- Supports a wrapped stack of busbars from below, along the cross leg of a busway section, and keeps it off the earthed cover.
- Datum: middle of the leg, on the cover's inner face.
- The stack is 57 mm high and must stand central in a room 62 mm high.
- Metal webs stand 15 mm to each side of the centre line. They are pressed onto the stack and must not be held apart by this part.
- The stack turns square corners at 250 mm to each side. Its wrap is slit and lapped there, and the laps need free room for 30 mm from each corner.
- Load: the weight of the bars, about 6 kg over this leg. Bars run at about 80 °C, at up to 690 V.
- 1,000 a year.

Half of the 5 mm difference in height is 2.5 mm, and that is the strip's thickness. It has to insulate and keep that thickness when warm under a steady load, which suits GPO-3, a glass-mat polyester laminate. The pressure is tiny: 60 N on more than 12,000 mm².

The webs are 30 mm apart. At 29 mm wide the strip has 0.5 mm free on each side, so the webs close on the stack and not on the laminate.

It is 430 mm long and stops 35 mm before each corner, which leaves the wrap's laps free.

A plain rectangle can be sawn from standard sheet with no tool to pay for.

The model, in OpenSCAD:

```openscad
// Middle strip.

$fn = 96;

OFFSET = 500;
HEIGHT = 114;
WALL = 3;
TRAY = 23; // depth inside the rims
COVER_HIGH = WALL + TRAY;
ROOM_HIGH = HEIGHT - 2 * COVER_HIGH;
BARS = 4;
BAR_THICK = 6;
BAR_HIGH = 55;
FILM = 0.5; // two layers of 0.25
WRAP = 0.5; // two turns of 0.25 round the whole stack
LINER = 0.5; // thickness
STACK_PITCH = BAR_THICK + 2 * FILM;
STACK_HIGH = BAR_HIGH + 2 * (FILM + WRAP);
STACK_HALF = BARS / 2 * STACK_PITCH + WRAP + LINER;
WEB_IN = STACK_HALF;
EDGE_ROOM = (ROOM_HIGH - STACK_HIGH) / 2;
STRIP_PLAY = 0.5; // beside the strips and over the top ones; the stack stands on the bottom ones
STRIP_WIDE = 2 * (WEB_IN - STRIP_PLAY);
STRIP_FROM = 35; // leaves the elbows free for the laps of the wrap
length = OFFSET - 2 * STRIP_FROM;
thickness = EDGE_ROOM;

module strip() {
    translate([-length / 2, -STRIP_WIDE / 2, 0])
        cube([length, STRIP_WIDE, thickness]);
}

strip();
```
